Two thin decks of a drone's frame must act as one deep beam. This piece stands upright between them and ties them together.
- The decks are 1.9 mm thick, with 39 mm between their faces.
- Each deck has a slot of 10.3 × 6.65 mm, centred on the piece, to locate it.
- Two M3 bolts run from deck to deck, 54 mm apart, 27 mm either side of the slot's centre. They pass through the piece.
- In a hard landing the leg below squeezes one piece between the decks with 1.2 kN, shared by the two bolt positions.
- In flight it carries shear between the decks.
- The battery's end may lie 9 mm from the piece's mid-plane.
- Mass counts, as does salt air.
- 600 a year.

The load enters at the bolts, so I put solid posts there and open up the rest. The profile is cut from 6.35 mm 6061-T6, which fits the slots with 0.3 mm of play. The two 3.4 mm bolt holes are then drilled through its 39 mm height.

Each post is 7.6 mm wide and keeps at least 1.4 mm of metal round the hole. Its net section is 7.6 × 6.35 − 9.1 = 39 mm². Half of 1.2 kN gives 15 MPa.

Between the posts, two 3.8 mm chords and a vee of 2.5 mm struts carry shear as a truss, with far less metal than a full plate. Window corners are rounded to 1.5 mm.

A tab 10 mm long stands 1.7 mm out at top and bottom. It enters the slot but stays below the deck's outer face, and its chamfered corners help it in. Tumbling and anodising finish the piece.

CAD program (build123d, mm):

```python
"""Frame web, drawn lying flat about its centre: y runs up from deck to deck, z through its thickness."""

from build123d import *

CLEAR = {2: 2.4, 2.5: 2.9, 3: 3.4, 4: 4.5}
FRAME_GAP = 39
WEB_T = 6.35
WEB_BOLT = 27
WEB_BAR = 2.5
WEB_TAB = (10, 1.7)
BASE = (Align.CENTER, Align.CENTER, Align.MIN)
CUT = Mode.SUBTRACT


def outline(points, plane=Plane.XY, r=0, inset=0):
    with BuildSketch(plane) as shape:
        Polygon(*points, align=None)
        if inset:
            offset(amount=-inset, kind=Kind.INTERSECTION)
        if r:
            fillet(shape.vertices(), r)
    return shape.sketch


def rod(at, along, d, length, mode=Mode.ADD):
    """A cylinder from a point, or one from each of a list of points."""
    with Locations(*[Plane(p, z_dir=along) for p in (at if isinstance(at, list) else [at])]):
        Cylinder(d / 2, length, align=BASE, mode=mode)


def hole(at, along, d, depth):
    rod(at, along, d, depth, CUT)


def both(v):
    return (-v, v)


PY = (0, 1, 0)


def web_outline():
    """Two posts for the bolts, two chords and a vee of struts, with a tab for each plate."""
    x, y, (tab, proud) = WEB_BOLT - WEB_T / 2, FRAME_GAP / 2 - WEB_BAR, WEB_TAB
    with BuildSketch() as web:
        Rectangle(2 * WEB_BOLT + WEB_T, FRAME_GAP)
        Rectangle(tab, FRAME_GAP + 2 * proud)
        chamfer([v for v in web.vertices() if abs(v.Y) > FRAME_GAP / 2 + 1], 0.6)
        for corners in ([(-x, y), (0, -y), (x, y)], [(-x, y), (-x, -y), (0, -y)], [(x, y), (0, -y), (x, -y)]):
            add(outline(corners, r=1.5, inset=0.01 + WEB_BAR / 2), mode=CUT)
    return web.sketch


with BuildPart() as web:
    extrude(web_outline(), WEB_T / 2, both=True)
    hole([(x, -FRAME_GAP / 2, 0) for x in both(WEB_BOLT)], PY, CLEAR[3], FRAME_GAP)

result = web.part
```
